The middle section of a micro servo's case holds motor, sensor and gear pin true to each other, and must pass a 23.2 × 12.6 mm panel opening; 500,000 are needed a year. With x from the output axis toward the lead end and heights from the servo's base, it meets the covers at 8.0 and 15.5, and carries a motor (10 mm round, 8 across flats along the case, 4.0 bush) at x −11.6, a potentiometer (9.4 round, flat 4.3 from its axis facing the motor, 2.0 sleeve) at x 0, both with front faces at 14.6, a 1.2 pin at x −6 from 12.25 up, a 9.9 mm wide board with its top at 3.0, and four 1.0 screws at x −15.6 and 4.65, y ±4.9. Gears run above it at 15.8 on the pin (tip radius 4.86) and 16.8 on the output axis, which also takes the push of fitting a horn; the pin sees 40 N sideways, and the bottom cover's lead slot, about 4 mm wide, must be closed down to 3.0.

Parts load from both sides, so this is a tube with a 1 mm deck across it, moulded in ABS and cored from both ends. One mould half can then carry all three shaft centres.

Full-length pockets would grip unevenly because of their draft. Instead, ribs 3 mm deep hold motor and potentiometer with 0.04 mm of interference, behind a mouth that leads them in. The pin's boss stands between the two bodies. The potentiometer's flat leaves it 1.1 mm of wall, where the full round would leave 0.7.

A pad carries the first gear at 15.8. The second gear bears on a crescent 2 mm in radius. A full ring would foul the first gear, whose tips come within 1.14 mm of the output axis.

Four fingers, 1.3 × 1.0 mm, reach down to 3.0 to seat the board, and they also centre the bottom cover. A tongue closes the lead slot, with its end rounded at 0.4 mm so that it doesn't cut the lead. Low pads at both ends of the deck centre the top cover.

The part in CadQuery (millimetres):

```python
"""Middle case."""

from math import cos, radians, sin, sqrt, tan
import cadquery as cq

LEAD_END, MOTOR_END, WIDTH = 6.0, -16.8, 12.5
LENGTH, CASE_MID = LEAD_END - MOTOR_END, (LEAD_END + MOTOR_END) / 2
WALL = 1.0
DRAFT, CORNER_R, SEAM_BREAK = 0.5, 0.3, 0.12
LOWER_SEAM, UPPER_SEAM = 8.0, 15.5
FINGER, FINGER_W, JOINT_PLAY, LEAD_IN = 1.0, 1.3, 0.05, 0.3  # what sets the sections to each other
SLOT_W = 3.8
SLOT_Z = 1.0
SLOT_DRAFT = 3
TONGUE_Z = 3.0
TONGUE_LAP, TONGUE_R = 0.7, 0.4  # the tongue lies in a rebate on each side of the slot, and its end is round for the lead
DECK_Z = 21.8
SKIRT_WALL = 1.05
MOTOR_END_INSET, SCREW_INSET = 1.2, 1.35
CLEAR_D = 1.1
POST_R = 1.4
SCREW_ENDS = [MOTOR_END + MOTOR_END_INSET, LEAD_END - SCREW_INSET]
SCREWS = [(x, side * (WIDTH / 2 - SCREW_INSET)) for x in SCREW_ENDS for side in (1, -1)]
STAGES = [(0.2, 9, 47), (0.25, 10, 38), (0.3, 8, 32), (0.4, 7, 23)]
CENTRES = [m * (small + large) / 2 for m, small, large in STAGES]
PIN_X = -CENTRES[3]
MOTOR_X = PIN_X - CENTRES[0]
SEAT_Z, GEAR_DECK_Z, SPIGOT_Z, SPIGOT_X = 14.6, 15.6, 16.1, 1.4  # the middle case's deck and the pads that centre the top cover
GEAR_Z = [15.8, 16.8, 17.95, 20.1]  # undersides of the three compound gears and the output gear
SHAFT_D = 1.2
RUN_PLAY = 0.04
SEAT_GRIP = 0.04
PIN_GRIP = 0.012
WEB_R = 1.8
GATE_R, TRACK_W, TRACK_DEPTH = 2.7, 1.1, 0.15  # a track in the deck under the first gear's gate: each gate has 0.5 for its vestige
INSIDE_R = 0.3
THRUST_R, THRUST_ANGLE = 2.0, 115  # the crescent under the second gear, open toward the first
PIN_Z = 12.25
MOTOR_D = 10
MOTOR_FLATS = 8
MOTOR_L = 11.4
BUSH_D = 4.0
POT_D = 9.4
POT_SLEEVE_D = 2.0
POT_FLAT = 4.3
SEAT_DEPTH, SEAT_MOUTH, RIB_W = 3.0, 0.12, 1.6
FINGER_X, BOARD_GAP = (-7.9, -3.1), 0.2  # the board seats on four fingers alone; the gap takes the motor's length tolerance before the tabs are soldered
BOARD_TOP = SEAT_Z - MOTOR_L - BOARD_GAP


def level(z, x=0.0, y=0.0):
    return cq.Workplane("XY", origin=(x, y, z))


def polar(r, angle):
    return (r * cos(radians(angle)), r * sin(radians(angle)))


def case_outline(z, inset=0.0):
    outline = cq.Sketch().rect(LENGTH - 2 * inset, WIDTH - 2 * inset).vertices().fillet(CORNER_R)
    return level(z, CASE_MID).placeSketch(outline)


def screw_post(x, y, grow=0.0):
    """A square post with rounded corners that reaches from the screw at (x, y) out past the nearest corner of the case."""
    size = 6
    r = POST_R + grow
    shift = size / 2 - r
    return (
        level(0, x + shift * (1 if x > CASE_MID else -1), y + shift * (1 if y > 0 else -1))
        .rect(size, size)
        .extrude(DECK_Z)
        .edges("|Z")
        .fillet(r)
    )


def motor_outline(z, grow=0.0, x=0.0):
    r, flat = MOTOR_D / 2 + grow, MOTOR_FLATS / 2 + grow
    h = sqrt(r**2 - flat**2)
    return (
        level(z, x)
        .moveTo(-flat, -h)
        .threePointArc((0, -r), (flat, -h))
        .lineTo(flat, h)
        .threePointArc((0, r), (-flat, h))
        .close()
    )


def pot_outline(z, grow=0.0):
    r, flat = POT_D / 2 + grow, POT_FLAT + grow
    h = sqrt(r**2 - flat**2)
    return level(z).moveTo(-flat, -h).threePointArc((r, 0), (-flat, h)).close()


def sector(z, inner, outer, start, end):
    middle = (start + end) / 2
    return (
        level(z)
        .moveTo(*polar(inner, start))
        .lineTo(*polar(outer, start))
        .threePointArc(polar(outer, middle), polar(outer, end))
        .lineTo(*polar(inner, end))
        .threePointArc(polar(inner, middle), polar(inner, start))
        .close()
    )


def slot_outline(x, bottom, top, inset=0.0):
    """The tapered lead slot across the case, at x."""
    half = lambda z: SLOT_W / 2 - inset + (z - SLOT_Z) * tan(radians(SLOT_DRAFT))
    return (
        cq.Workplane("YZ", origin=(x, 0, 0))
        .polyline([(-half(bottom), bottom), (half(bottom), bottom), (half(top), top), (-half(top), top)])
        .close()
    )


def screw_way(z, x, y, depth):
    """The open groove for a case screw in an inside corner: widest at z, and depth long."""
    r = CLEAR_D / 2 + depth * tan(radians(DRAFT))
    return level(z, x, y).circle(r).extrude(depth, taper=DRAFT)


def rib(z, x, y, length, width):
    """A rib from z up to the deck, with draft: widest at the deck."""
    height = SEAT_Z - z
    grow = 2 * height * tan(radians(DRAFT))
    return (
        level(z, x, y)
        .rect(length, width)
        .workplane(offset=height)
        .rect(length + grow, width + grow)
        .loft(ruled=True)
    )


rib_z, reach = SEAT_Z - SEAT_DEPTH, WALL + JOINT_PLAY + FINGER / 2
fingers = [(x, side * (WIDTH / 2 - reach)) for x in FINGER_X for side in (1, -1)]

# a raised pad at each end of the deck centres the top cover
spigot_inset = SKIRT_WALL + JOINT_PLAY / 2
spigot = (
    level(UPPER_SEAM, CASE_MID)
    .rect(LENGTH - 2 * spigot_inset, WIDTH - 2 * spigot_inset)
    .extrude(SPIGOT_Z - UPPER_SEAM)
    .faces(">Z")
    .edges()
    .chamfer(LEAD_IN)
    .cut(
        level(GEAR_DECK_Z, (MOTOR_X + SPIGOT_X) / 2)
        .box(SPIGOT_X - MOTOR_X, WIDTH, WALL, centered=(True, True, False))
    )
)
for x, y in SCREWS:
    spigot = spigot.cut(screw_post(x, y, 2 * JOINT_PLAY))

room = (
    case_outline(LOWER_SEAM, WALL)
    .extrude(SEAT_Z - LOWER_SEAM, taper=DRAFT)
    .faces(">Z")
    .edges()
    .fillet(0.7 * INSIDE_R)
)
for x, y in SCREWS:
    room = room.union(screw_way(LOWER_SEAM, x, y, SEAT_Z - LOWER_SEAM))
# ribs that grip motor and potentiometer, and the boss of the gear pin
for x, length, width in (
    (MOTOR_X, RIB_W, WIDTH),
    (0, RIB_W, WIDTH),
    (CASE_MID, LENGTH, RIB_W),
    (PIN_X, -2 * (MOTOR_X + MOTOR_FLATS / 2 - PIN_X) + WALL, SHAFT_D + 2 * WALL),
):
    room = room.cut(rib(rib_z, x, 0, length, width))
# ribs that carry the fingers
for x, y in fingers:
    room = room.cut(rib(LOWER_SEAM, x, y + WALL / 2 * (1 if y > 0 else -1), FINGER_W, FINGER + WALL))
room = (
    room.union(motor_outline(rib_z, -SEAT_GRIP / 2, MOTOR_X).extrude(SEAT_DEPTH))
    .union(motor_outline(rib_z, SEAT_MOUTH, MOTOR_X).extrude(2 * LEAD_IN, taper=20))
    .union(pot_outline(rib_z, -SEAT_GRIP / 2).extrude(SEAT_DEPTH))
    .union(pot_outline(rib_z, SEAT_MOUTH).extrude(2 * LEAD_IN, taper=20))
)

# fingers that centre the bottom cover and seat the board
pegs = (
    cq.Workplane(cq.Plane(origin=(0, 0, LOWER_SEAM), xDir=(1, 0, 0), normal=(0, 0, -1)))
    .pushPoints(fingers)
    .rect(FINGER_W, FINGER)
    .extrude(LOWER_SEAM - BOARD_TOP, taper=DRAFT)
    .faces("<Z")
    .edges("<Y or >Y")
    .chamfer(LEAD_IN)
)

# the tongue that closes the lead slot
lean = (LOWER_SEAM - TONGUE_Z) * tan(radians(DRAFT))
section = (
    cq.Workplane("XZ", origin=(0, WIDTH / 2, 0))
    .polyline([
        (LEAD_END - WALL + lean, TONGUE_Z),
        (LEAD_END - lean, TONGUE_Z),
        (LEAD_END, LOWER_SEAM),
        (LEAD_END - WALL, LOWER_SEAM),
    ])
    .close()
    .extrude(WIDTH)
    .faces("<Z")
    .edges("|Y")
    .fillet(TONGUE_R)
)
tongue = (
    slot_outline(LEAD_END - WALL, TONGUE_Z, LOWER_SEAM, JOINT_PLAY - TONGUE_LAP)
    .extrude(WALL)
    .intersect(section)
)

case = (
    case_outline(LOWER_SEAM)
    .extrude(UPPER_SEAM - LOWER_SEAM, taper=DRAFT)
    .faces(">Z")
    .edges()
    .chamfer(SEAM_BREAK)
    .union(spigot)
    .cut(room)
    .union(pegs)
    .union(tongue)
    # thrust pad under the first gear
    .union(level(GEAR_DECK_Z, PIN_X).circle(WEB_R).extrude(GEAR_Z[0] - GEAR_DECK_Z))
    .cut(
        level(GEAR_DECK_Z - TRACK_DEPTH, PIN_X)
        .circle(GATE_R + TRACK_W / 2)
        .circle(GATE_R - TRACK_W / 2)
        .extrude(TRACK_DEPTH)
    )
    # takes the push on a horn
    .union(
        sector(GEAR_DECK_Z, POT_SLEEVE_D / 4, THRUST_R, -THRUST_ANGLE, THRUST_ANGLE)
        .extrude(GEAR_Z[1] - GEAR_DECK_Z)
    )
    .copyWorkplane(level(GEAR_Z[0]))
    .pushPoints([(PIN_X, 0)])
    .cskHole(SHAFT_D - PIN_GRIP, SHAFT_D + 0.2, 40, depth=GEAR_Z[0] - PIN_Z)
)
for x, d in ((MOTOR_X, BUSH_D), (0, POT_SLEEVE_D)):  # for the motor's bush and the potentiometer's sleeve
    case = case.cut(level(SEAT_Z, x).circle((d + RUN_PLAY) / 2).extrude(GEAR_Z[1] - SEAT_Z))
case = case.cut(level(SEAT_Z).pushPoints(SCREWS).circle(CLEAR_D / 2).extrude(SPIGOT_Z - SEAT_Z))

result = case
```
